Needed: the rear end shield of a frameless motor in a robot joint, 200 a year. It centres the shaft's rear bearing and carries the brake.

Datum: the motor housing's rear face, with z forward along the axis. The housing is aluminium, 134 mm outside, with a 120 mm bore and six M4 threads on a 127 mm circle, the first at 0°. The stator ends at z = +4 mm.

The bearing is 58 mm outside and 7 mm wide, and lies from z = 0 to −7. It will be glued in. Its outer ring has a 49 mm bore.

The brake, also 134 mm across, sits behind on the same six screws. It passes on 5 Nm, and its face may lie no further back than z = −10. The motor's leads come through at 90° and 41 mm from the axis, in a 6.6 mm bush.

Bearing and stator must share one axis, so all locating faces are turned on one piece. 6061 matches the housing, so both grow alike with heat.

It is a disc of 134 mm and 8.5 mm thick. A spigot of 119.96 mm enters the housing's bore by 3.5 mm and stops 0.5 mm short of the stator.

The bearing's pocket is 58.025 mm wide, which leaves a film for the glue. It is 7.3 mm deep, so the bearing never touches bottom. Both gaps make sure that the flange alone seats against the housing. A lip with a 54 mm bore closes the pocket behind the outer ring and stays clear of the inner one.

Six 4.5 mm holes let the brake's screws through to the housing, and a 6.6 mm hole takes the lead bush. The back is flat for the brake, at z = −8.5.

The model, in OpenSCAD:

```openscad
// Rear seat size 40. Holds the rear bearing. Spigot and pocket stop short of stator and bearing, so the flange always seats.
// Here z = 0 is the gear's output face; the datum, the motor housing's rear face, lies at z = -104.

$fn = 192;
eps = 0.01;

GAP = 0.5;
EDGE = 0.5;
SLIDE_FIT = 0.04;
FLOAT = 0.3;
BEARING_W = 7;
LIP = 1.5;

roller_w = 28;
spline_w = 20;
flange_t = 9;
motor_d = 120;
motor_l = 40;
housing_d = 134;
housing_screws = 6;
bearing_d = 58;
lead_r = 41;
lead_hole = 6.6;
first_screw = 0;
housing_clear = 4.5;  // M4

roller_z = -1 - roller_w;
flange_z = roller_z - spline_w;
seat_z = flange_z - flange_t;
stator_z = seat_z - 2;
housing_z = stator_z - motor_l - 4;
rear_z = housing_z - BEARING_W - LIP;
bearing_seat = bearing_d + 0.025;  // H7, with retaining compound
housing_circle = (motor_d + housing_d) / 2;

// The outline to revolve about z, from clockwise (diameter, z) corners, all square.
// Every outside corner gets a lead-in chamfer.
function half_section(corners, edge = EDGE) =
    let (points = [for (c = corners) [c[0] / 2, c[1]]], n = len(points))
    [for (i = [0 : n - 1])
        let (
            here = points[i],
            back = points[(i + n - 1) % n] - here,
            on = points[(i + 1) % n] - here,
            size = min(edge, 0.4 * norm(back), 0.4 * norm(on))
        )
        each (cross(on, back) < 0
            ? [here + back / norm(back) * size, here + on / norm(on) * size]
            : [here])
    ];

// A hole through the flange, from its rear face to the datum.
module drilled(d) {
    translate([0, 0, rear_z - eps])
        cylinder(d = d, h = BEARING_W + LIP + 2 * eps);
}

// Places on a circle.
module bolt_circle(d, count, start = 0) {
    for (k = [0 : count - 1])
        rotate([0, 0, start + 360 * k / count])
            translate([d / 2, 0, 0])
                children();
}

spigot = motor_d - SLIDE_FIT;
tip = stator_z - motor_l - GAP;
bearing_z = housing_z - BEARING_W - FLOAT;

difference() {
    rotate_extrude()
        polygon(half_section([
            [motor_d - 5, tip],
            [spigot, tip],
            [spigot, housing_z],
            [housing_d, housing_z],
            [housing_d, rear_z],
            [bearing_d - 4, rear_z],
            [bearing_d - 4, bearing_z],
            [bearing_seat, bearing_z],
            [bearing_seat, housing_z],
            [motor_d - 5, housing_z]
        ]));

    bolt_circle(housing_circle, housing_screws, first_screw)
        drilled(housing_clear);

    translate([0, lead_r, 0])
        drilled(lead_hole);
}
```
